Two rails and two shorter side bars frame a HEPA filter, 500 mm square outside and 45 deep. The rails also carry the whole filter. 4,000 rails a year. Measures in mm along the rail from its middle, outward from the bay's inner face, and down from the gasket face.

- Side bars, 15 wide, butt against the inner face from 235 to 250 along. Their ports for 3.5 mm tapping screws lie 238 along, 11 down; screw heads are 6.6 across.
- The case has M4 threads at ±225 along, 7.5 outward, above the gasket face. Screws with 8 mm heads are driven from the outlet side, about 140 N each.
- The gasket pushes with 0.28 N/mm along the rail, which must stay straight.
- A pleat pack 35 deep is potted in, and a 0.8 screen lies about 4 below it.
- The frame slides through a 505 opening.

The rail is held only near its ends, so it must not bow under the gasket. A closed tube 15 × 45 with 1.5 mm walls has I = 39,800 mm⁴, and over 450 mm it bows about 0.05 mm. That, and a smooth outside for the opening, justify a hollow extrusion in 6063-T6, sawn, drilled in a jig and anodised.

Lips 6 mm wide at both faces hold the screen and carry the gasket. Two 3 mm ribs, 36 apart, locate the pack while the resin is poured. Lips and ribs are cut back 15 mm at each end, so that the side bars butt on a flat face.

Each case screw drops through a 9 mm hole in the outlet face and clamps the far wall through a 5 mm one, so its head stays inside the tube. The corner screws go in the same way, through 9 mm holes in the outer wall and 3.8 mm ones in the inner.

CAD program (CadQuery, mm):

```python
"""Filter rail."""

import cadquery as cq

M4_WIDE = 5
FILTER, FILTER_D, FRAME_W, FRAME_LIP, WALL = 500, 45, 15, 6, 1.5
PORT_U, PORT_V, PORT_CLEAR = 3, 11, 3.8  # for ST3.5 screws, ISO 1478
FIX_X, FIX_U, ACCESS_D, ACCESS_SINK = 225, 7.5, 9, 10.5
BAY = FILTER - 2 * FRAME_W  # inside the frame's webs
PACK_D = 35
RIB_H, GROOVE = 3, PACK_D + 1  # two ribs hold the pack 4 off the screen, which bears a finger's 10 N before it touches


def frame_bar(length, notch):
    """A length of the extrusion along z, its lips and ribs cut back at both ends.

    x runs outward from the web's inner face, y from the gasket to the outlet.
    A rail is a closed tube, whose side and ends guide the unit through the host's roof."""
    bar = (
        cq.Workplane("XY", origin=(FRAME_W / 2, FILTER_D / 2, 0))
        .rect(FRAME_W, FILTER_D)
        .rect(FRAME_W - 2 * WALL, FILTER_D - 2 * WALL)
        .extrude(length / 2, both=True)
    )
    for width, y in (
        (FRAME_LIP, 0),
        (FRAME_LIP, FILTER_D - WALL),
        (RIB_H, WALL),
        (RIB_H, 2 * WALL + GROOVE),
    ):
        bar = bar.union(
            cq.Workplane("XY", origin=(-width, y, notch - length / 2))
            .box(width, WALL, length - 2 * notch, centered=False)
        )
    return bar


rail = frame_bar(FILTER, FRAME_W)

for x, d in ((0, PORT_CLEAR), (FRAME_W, ACCESS_D)):  # the corner screw goes in through the outer wall
    rail = rail.cut(
        cq.Workplane("YZ", origin=(x, 0, 0))
        .pushPoints([(PORT_V, s * (BAY / 2 + PORT_U)) for s in (-1, 1)])
        .circle(d / 2)
        .extrude(WALL, both=True)
    )

fixings = [(s * FIX_X, FIX_U) for s in (-1, 1)]
rail = (
    rail.copyWorkplane(cq.Workplane("ZX", origin=(0, FILTER_D, 0)))
    .pushPoints(fixings)
    .hole(M4_WIDE)
    .pushPoints(fixings)
    .cskHole(ACCESS_D, ACCESS_SINK, 90, depth=WALL)
)

result = rail
```
